The back of the taping machine's cabinet has two doors that meet in the middle of an opening 880 wide and 642 high. I need the piece they close against.

Measure from the opening's centre, on the inner face of the rear panel, which is painted steel. The doors' free edges end 1 mm either side of the centre line. Shut, their inner edges lie 16.5 mm in from the panel. Each lock swings a cam in behind your piece, 40 mm above centre; the cam's near face is 20.1 mm in and its tip ends 8 mm short of the centre line. An M6 earth stud will be welded on, facing inwards, 236 mm below centre.

It only has to hold doors that are closed by hand. Dry indoor air, 60 a year.

Doors and cams leave a gap of 3.6 mm, so the piece is 3 mm sheet and the cams pass with 0.6 mm to spare before paint. It is S235, laser-cut and bent, because it is welded to the steel panel and painted with it.

The strip is 50 wide. Each door gets 24 mm to bear on, and each cam hooks 17 mm behind it. Two bent legs, 19.5 deep, carry it off the panel. The strip is 668 long, which puts the legs 10 mm clear of the opening above and below, so they never meet the doors. One blank with two bends replaces a strip and two brackets.

A 50 x 3 strip over that length is limber. It holds a shut door in place, but it will bow if someone forces one.

The part in FreeCAD (millimetres):

```python
"""Rear door stop, drawn in its place in the cabinet.

z runs up from the floor and y outward through the rear panel. The opening's centre,
on the panel's inner face, lies at (0, 368.5, 486).
"""

import FreeCAD as App
import Part
from FreeCAD import Vector


def span(width, middle=0):
    return middle - width / 2, middle + width / 2


CAB_Y = 370
SHEET = 1.5
DOOR_STOP_T = 3
OPENING_Z = (165, 807)
DOOR_H = 638
DOOR_T = 18
DOOR_Z = sum(OPENING_Z) / 2
DOOR_STOP_Y = (CAB_Y - DOOR_T - DOOR_STOP_T, CAB_Y - DOOR_T)


def rounded_block(x, y, z, r):
    """A box between the given ends, its two edges along x at the lower y rounded."""
    block = Part.makeBox(x[1] - x[0], y[1] - y[0], z[1] - z[0], Vector(x[0], y[0], z[0]))
    middle = (z[0] + z[1]) / 2
    corners = [e for e in block.Edges
               if abs(e.CenterOfMass.y - y[0]) < 0.01 and abs(e.CenterOfMass.z - middle) > 1]
    return block.makeFillet(r, corners)


low, top = span(DOOR_H + 30, DOOR_Z)

# Bent sheet: the inside radius is one thickness
outside = rounded_block(span(50), (DOOR_STOP_Y[0], CAB_Y - SHEET), (low, top), 2 * DOOR_STOP_T)
inside = rounded_block(span(52), (DOOR_STOP_Y[1], CAB_Y), (low + DOOR_STOP_T, top - DOOR_STOP_T), DOOR_STOP_T)
strip = outside.cut(inside)

result = strip
Part.show(result)
```
